In a solenoid gas valve held to 810 ampere-turns, this part leads the magnetic flux from the can round the coil inward to the armature; 3,000 are needed a year. It rests on the valve base's 31 mm neck, and heights count from there: a non-magnetic guide tube of 20 mm outside diameter passes through it, with a weld lip 22 mm across and 1.5 mm high at its foot; the 17.7 mm armature fills the tube past 16 mm; the can around it has a 41 mm bore; and the coil stands on top, with a 6 mm lead spout, 17 mm from the axis, that reaches down past the part to 1.5 mm below the neck. It stays outside the gas, in cabinet air at -10 to 60 °C, carries only the coil's clamping force, and must slide off by hand when the valve is serviced.

The current is limited, so little of it may be spent on driving flux through the gap round the armature. That gap is (20.2 - 17.7) / 2 = 1.25 mm from steel to steel, and it cannot shrink much with a tube in it. Its area can grow, so the washer is 12 mm thick.

A recess 23 mm wide and 2.2 mm deep clears the weld lip and leaves 9.8 mm of bore. The bore's area is 3.14 x 20.2 x 9.8 = 622 mm², two and a half times the armature's section of 246 mm².

The outside, 40.9 mm, leaves only 0.05 mm to the can all round and still slides.

A 6.2 mm notch takes the lead spout. It is open to the rim, because a closed hole there would leave a skin of 0.35 mm.

The washer is turned from annealed 430 bar, which is magnetic and needs no plating in cabinet air. The notch is milled.

The model, in FreeCAD:

```python
"""Flux washer."""

import FreeCAD as App
import Part
from FreeCAD import Vector

CAN_BORE = 41
WASHER_D, WASHER_BORE, WASHER_T, WASHER_RECESS_D, WASHER_RECESS_L = 40.9, 20.2, 12, 23, 2.2
LEAD_R = 17
LEAD_NOTCH = 6.2


def lead_notch():
    r = LEAD_NOTCH / 2
    inner_top = Vector(LEAD_R, r, 0)
    inner_bottom = Vector(LEAD_R, -r, 0)
    outer_bottom = Vector(CAN_BORE / 2, -r, 0)
    outer_top = Vector(CAN_BORE / 2, r, 0)
    notch = Part.Wire([
        Part.Arc(inner_top, Vector(LEAD_R - r, 0, 0), inner_bottom).toShape(),
        Part.LineSegment(inner_bottom, outer_bottom).toShape(),
        Part.LineSegment(outer_bottom, outer_top).toShape(),
        Part.LineSegment(outer_top, inner_top).toShape(),
    ])
    return Part.Face(notch)


washer = Part.makeCylinder(WASHER_D / 2, WASHER_T)
washer = washer.cut(Part.makeCylinder(WASHER_BORE / 2, WASHER_T))
washer = washer.cut(Part.makeCylinder(WASHER_RECESS_D / 2, WASHER_RECESS_L))
washer = washer.cut(lead_notch().extrude(Vector(0, 0, WASHER_T)))

result = washer.removeSplitter()
Part.show(result)
```
